A fan heater needs a back wall that carries its axial fan and ties the case together. Measured from the floor under the middle of the case front, the wall's outer face is at x = 630, between side panels at y = ±171.5. The 250 mm impeller is centred at y = 0, z = 262; the 2.1 kg fan unit has four M6 fixings on a 320 mm circle, at 45°, and a ring of 258 mm bore joins the outer face round the impeller. The base's rear rim lies against the inner face, with fixings at z = 108, y = 0 and ±130, and its side rims end at z = 115. The sides attach at x = 622, z = 139, 261 and 383. The deck's underside is at z = 408, with fixings at x = 623, y = −102, 56 and 155. Make 600 a year for dry rooms.

I fold this wall from 1.21 mm mild steel, laser cut and powder coated. The 258 mm opening matches the ring and leaves 4 mm round the impeller.

The opening leaves only 17 mm of sheet below the deck. A 16 mm flange turned forward along the top stiffens that strip and gives the deck a seat. Matching side flanges take the side panels' rivets. They run from z = 117 to 404, clear of the base's rims and the top bend.

Four 8.7 mm holes take self-clinching M6 nuts, so the fan bolts on from outside with no spanner in the tunnel. The flanges have 3.4 mm rivet holes. The holes over the base's rim are 3.8 mm, to take up the scatter of the bends.

The part in FreeCAD (millimetres):

```python
"""Rear panel."""

import math

import FreeCAD as App
import Part
from FreeCAD import Vector

T = 1.21
THIN = 0.91
RIVET_HOLE = 3.4
RIVET_SLACK = 3.8
CLINCH = {3: (4.2, 6.4, 1.5), 4: (5.4, 7.9, 2), 6: (8.7, 11, 4), 8: (10.5, 12.7, 5.5)}  # self-clinching nuts: shank and hole, body, height
LENGTH = 630
HALF = 174
BASE_Z = 100
COVER_PLAY = 0.4
SIDE_Y = HALF - T - COVER_PLAY  # outer face of a side panel
IN_Y = SIDE_Y - THIN  # its inner face
RIM_RIVET_Z = 108
WALL_Z = (117, 404)  # upright flanges run between the base's rim and the deck
FLANGE = 16
DECK_Z = 408
FAN_Z = 262
FAN_D = 250
FAN_GAP = 4
FAN_PCD = 320

SIDE_REAR = [(622, z) for z in (139, 261, 383)]
REAR_BASE = [(y, RIM_RIVET_Z) for y in (-130, 0, 130)]
REAR_DECK = [(623, y) for y in (-102, 56, 155)]

X = Vector(1, 0, 0)
Y = Vector(0, 1, 0)
Z = Vector(0, 0, 1)


def clear(t):
    """How far a flange stops short of a corner, for relief."""
    return 2 * t + 0.5


def drill(axis, points, d, depth=8):
    return [Part.makeCylinder(d / 2, depth, p - axis * (depth / 2), axis) for p in points]


def prism(points, direction):
    return Part.Face(Part.makePolygon(points + points[:1])).extrude(direction)


def fillet(shape, radius, middles):
    """Round the edges that have these midpoints."""
    edges = [
        e for e in shape.Edges
        if any(e.CenterOfMass.distanceToPoint(m) < 0.001 for m in middles)
    ]
    return shape.makeFillet(radius, edges)


edge, wide = LENGTH - FLANGE, IN_Y - clear(T)

sides = prism(
    [
        Vector(x, y, WALL_Z[0])
        for x, y in [
            (edge, -IN_Y),
            (LENGTH, -IN_Y),
            (LENGTH, IN_Y),
            (edge, IN_Y),
            (edge, IN_Y - T),
            (LENGTH - T, IN_Y - T),
            (LENGTH - T, T - IN_Y),
            (edge, T - IN_Y),
        ]
    ],
    Z * (WALL_Z[1] - WALL_Z[0]),
)
mid_z = (WALL_Z[0] + WALL_Z[1]) / 2
sides = fillet(sides, T, [Vector(LENGTH - T, y, mid_z) for y in (T - IN_Y, IN_Y - T)])
sides = fillet(sides, 2 * T, [Vector(LENGTH, y, mid_z) for y in (-IN_Y, IN_Y)])

top = prism(
    [
        Vector(x, -wide, z)
        for x, z in [
            (LENGTH, BASE_Z + 1),
            (LENGTH, DECK_Z),
            (edge, DECK_Z),
            (edge, DECK_Z - T),
            (LENGTH - T, DECK_Z - T),
            (LENGTH - T, BASE_Z + 1),
        ]
    ],
    Y * (2 * wide),
)
top = fillet(top, T, [Vector(LENGTH - T, 0, DECK_Z - T)])
top = fillet(top, 2 * T, [Vector(LENGTH, 0, DECK_Z)])

fan_centre = Vector(LENGTH, 0, FAN_Z)
fan_bolts = [
    fan_centre + Vector(0, math.cos(math.radians(a)), math.sin(math.radians(a))) * (FAN_PCD / 2)
    for a in (45, 135, 225, 315)
]

holes = (
    drill(X, [fan_centre], FAN_D + 2 * FAN_GAP)
    + drill(X, fan_bolts, CLINCH[6][0])
    + drill(Y, [Vector(x, 0, z) for x, z in SIDE_REAR], RIVET_HOLE, 2 * HALF)
    + drill(Z, [Vector(x, y, DECK_Z) for x, y in REAR_DECK], RIVET_HOLE)
    + drill(X, [Vector(LENGTH, y, z) for y, z in REAR_BASE], RIVET_SLACK)
)

rear = sides.fuse(top).removeSplitter().cut(holes)

result = rear
Part.show(result)
```
